Inside a welding transformer, two flat copper turns stand side by side, and one end of each must be joined to a common bus bar below. Zero is the middle between them. Their inner faces are at y = ±14. The end to be joined on the −y turn covers z = −49 to −4, on the +y turn z = 4 to 49, both from x = −10 to 10. On the remaining half of each face runs the turn's other leg, at a different voltage, which must not be touched; resin fills the gap later. The bus bar's flat top is at z = −57. The joint carries the weld current of 16 kA, which with the pauses heats it no more than a steady 10 kA would (the transformer's rating, 100 kVA at 10 V), and also 5 L/min of cooling water from a 6 mm port at z = −14 in the −y turn to one at z = 14 in the +y turn. 200 a year are needed.

Current and water take the same route, so one solid copper block can serve both. It is milled, then vacuum-brazed to the turns and the bar, which gives sealed joints with very little resistance; silver plating follows.

The stem is 20 × 22 mm and reaches from the bar to z = 49. At y = ±11 it stays 3 mm off the live legs. Only where a turn has to connect does a 3 mm pad step out to meet it, low on one side and high on the other. Each pad offers 20 × 45 mm of contact.

An 8 mm bore rises from the bottom to z = 18, and two 6 mm side holes meet it at the ports. The bus bar closes the bore's open end, so no plug is needed. Around the bore, 20 × 22 − 50 = 390 mm² of copper carries 16 kA at 41 A/mm² during a weld, and heats like a steady 10 kA at 26 A/mm². That is acceptable only because water runs through the middle, from z = −14 to 14. Below the lower port it stands still, and the heat leaves through the copper. At a steady 10 kA, the 43 mm from that port down to the bar make 190 W of their own; led up the stem alone, this leaves the foot 27 K warmer than the port, which does no harm.

The model, in OpenSCAD:

```openscad
// Centre tap. Its middle is at x = -38 here, which is x = 0 in the brief; y and z are the same.

$fn = 96;
eps = 0.01;

CHANNEL_D = 6;
BORE_D = 8;
COIL_HALF = 49;
SECONDARY_Y = [14, 26];
TAP_X = [-48, -28];
TAP_WEB = 11;
TAP_SLOT = 4;
TAP_MID = (TAP_X[0] + TAP_X[1]) / 2;
TAP_PORT_Z = 14;
BUS_Z = [-73, -57];

// Places a child on the far side, and again on the near side, half a turn about x.
module both_sides() {
    for (turn = [0, 180])
        rotate([turn, 0, 0])
            children();
}

// The centre tap without its water way: it touches the short leg of each secondary only.
module tap_block() {
    width = TAP_X[1] - TAP_X[0];

    translate([TAP_X[0], -TAP_WEB, BUS_Z[1]])
        cube([width, 2 * TAP_WEB, COIL_HALF - BUS_Z[1]]);
    both_sides()
        translate([TAP_X[0], 0, TAP_SLOT])
            cube([width, SECONDARY_Y[0], COIL_HALF - TAP_SLOT]);
}

// takes the water from one secondary to the other; the bus bar closes its bore
module link() {
    difference() {
        tap_block();
        translate([TAP_MID, 0, BUS_Z[1] - eps])
            cylinder(d = BORE_D, h = TAP_PORT_Z + 4 - BUS_Z[1] + eps);
        both_sides()
            translate([TAP_MID, SECONDARY_Y[0] + eps, TAP_PORT_Z])
                rotate([90, 0, 0])
                    cylinder(d = CHANNEL_D, h = SECONDARY_Y[0] + 1 + eps);
    }
}

link();
```
